An ultrasonic distance sensor must hang under the nose of a 620 g robot car and look straight ahead. Design what holds it, for 3,000 cars a year.

Datum: the deck's underside, midway between its two 3.2 mm holes, which are 14.6 mm apart across the car. The deck is 3 mm thick and its nose ends 8.7 mm ahead. The floor is 44.5 mm below, and nothing may come nearer to it than 10 mm.

The sensor has two round cans, 16 mm thick and 12 long, 26 mm apart, with rims of 17 x 1.2 mm at their feet. Their axes belong 22 mm below the deck. Its board is 45 x 20 x 1.2 mm, with 1.9 mm holes 20.8 mm to each side and 8.3 mm above and below the cans' axes. Tapping screws of 1.7 x 6 go through them from behind. The rims keep the board 1.2 mm off whatever they rest on, so each screw also passes through a nylon spacer, 4 mm across and 1.2 mm long, in front of the board.

The cans touch first when the car meets a wall at full speed, with 0.2 J.

A flat plate bent once does this job, and 3,000 a year needs no mould for it. I laser-cut 3 mm PET, bend it hot round a 3 mm inner radius and drill the four sensor holes afterward.

PET is tougher than acrylic, and the bump asks for that. The bracket gives by about 1 mm for 35 N, so 0.2 J builds up to √(2 x 200 x 35) = 120 N. At the deck screws 41.6 mm of width remains, and the stress there is 120 x 20.5 / 62 = 40 MPa, below PET's yield.

The cans pass through 16.2 mm holes. Round lobes follow them below and leave 2.9 mm of material, which keeps the lowest edge 11.5 mm above the floor. The two lower screws fall just outside those lobes, so each gets a small ear. A round notch between the lobes avoids a sharp inner corner where a crack could start. The sensor's screws cut their own threads in 1.4 mm holes.

CAD program (FreeCAD, mm):

```python
"""Ranger bracket. Its origin is the middle of the corner between its front and its top."""

import math

import FreeCAD as App
import Part
from FreeCAD import Vector

M3_CLEAR = 3.2
TYRE_R = 33
AXLE_Z = TYRE_R
CASE_H = 23
RUN = 0.2
SHEET = 3
DECK_UNDER = AXLE_Z + CASE_H / 2
BRACKET_X, BRACKET_BACK, BRACKET_W, BRACKET_SCREW_X, BRACKET_SCREW_Y = -89.7, -72, 48, -78.3, 7.3
BRACKET_BEND = SHEET  # inner radius of the hot bend
CAN_D = 16
CAN_PITCH = 26
CAN_Z = 22.5
RANGER_W = 45
RANGER_H = 20
RANGER_HOLE_IN = 1.7
RANGER_PILOT = 1.4
LOBE_NOTCH_R = 2
LOBE_EAR_R = 2.4  # each lobe has a small ear for the ranger's lower screw
SIDES = (-1, 1)


def outline(points):
    """A face from a closed run of points; a pair (middle, end) makes an arc."""
    edges = []
    start = points[0]
    for p in points[1:] + points[:1]:
        if isinstance(p, tuple):
            middle, end = p
            edges.append(Part.Arc(start, middle, end).toShape())
        else:
            end = p
            edges.append(Part.LineSegment(start, end).toShape())
        start = end
    return Part.Face(Part.Wire(edges))


def front_hole(y, z, radius):
    """A cylinder through the thickness of the front."""
    return Part.makeCylinder(radius, SHEET, Vector(0, y, z), Vector(1, 0, 0))


BRACKET_SCREWS = [(BRACKET_SCREW_X, s * BRACKET_SCREW_Y) for s in SIDES]
RANGER_SCREWS = [(i * (RANGER_W / 2 - RANGER_HOLE_IN), j * (RANGER_H / 2 - RANGER_HOLE_IN)) for i in SIDES for j in SIDES]  # across and up from the middle of the board

flange, can_z, lobe = BRACKET_BACK - BRACKET_X, CAN_Z - DECK_UNDER, (BRACKET_W - CAN_PITCH) / 2
half = BRACKET_W / 2
bend = BRACKET_BEND + SHEET  # outer radius of the bend
outer_mid = bend - bend * math.sqrt(0.5)
inner_mid = bend - BRACKET_BEND * math.sqrt(0.5)

# Flange and bend
top = outline([
    Vector(0, -half, -bend),
    Vector(SHEET, -half, -bend),
    (Vector(inner_mid, -half, -inner_mid), Vector(bend, -half, -SHEET)),
    Vector(flange, -half, -SHEET),
    Vector(flange, -half, 0),
    Vector(bend, -half, 0),
    (Vector(outer_mid, -half, -outer_mid), Vector(0, -half, -bend)),
][:-1] + []) if False else Part.Face(Part.Wire([
    Part.LineSegment(Vector(0, -half, -bend), Vector(SHEET, -half, -bend)).toShape(),
    Part.Arc(Vector(SHEET, -half, -bend), Vector(inner_mid, -half, -inner_mid), Vector(bend, -half, -SHEET)).toShape(),
    Part.LineSegment(Vector(bend, -half, -SHEET), Vector(flange, -half, -SHEET)).toShape(),
    Part.LineSegment(Vector(flange, -half, -SHEET), Vector(flange, -half, 0)).toShape(),
    Part.LineSegment(Vector(flange, -half, 0), Vector(bend, -half, 0)).toShape(),
    Part.Arc(Vector(bend, -half, 0), Vector(outer_mid, -half, -outer_mid), Vector(0, -half, -bend)).toShape(),
]))
top = top.extrude(Vector(0, BRACKET_W, 0))

# Front with its two lobes and the notch between them
front = outline([
    Vector(0, half, -bend),
    Vector(0, -half, -bend),
    Vector(0, -half, can_z),
    (Vector(0, -CAN_PITCH / 2, can_z - lobe), Vector(0, -LOBE_NOTCH_R, can_z)),
    (Vector(0, 0, can_z + LOBE_NOTCH_R), Vector(0, LOBE_NOTCH_R, can_z)),
    (Vector(0, CAN_PITCH / 2, can_z - lobe), Vector(0, half, can_z)),
]).extrude(Vector(SHEET, 0, 0))

ears = [front_hole(y, can_z + z, LOBE_EAR_R) for y, z in RANGER_SCREWS if z < 0]
bracket = top.multiFuse([front] + ears).removeSplitter()

holes = [front_hole(side * CAN_PITCH / 2, can_z, (CAN_D + RUN) / 2) for side in SIDES]
holes += [front_hole(y, can_z + z, RANGER_PILOT / 2) for y, z in RANGER_SCREWS]
holes += [Part.makeCylinder(M3_CLEAR / 2, SHEET, Vector(x - BRACKET_X, y, -SHEET)) for x, y in BRACKET_SCREWS]

result = bracket.cut(holes)
Part.show(result)
```
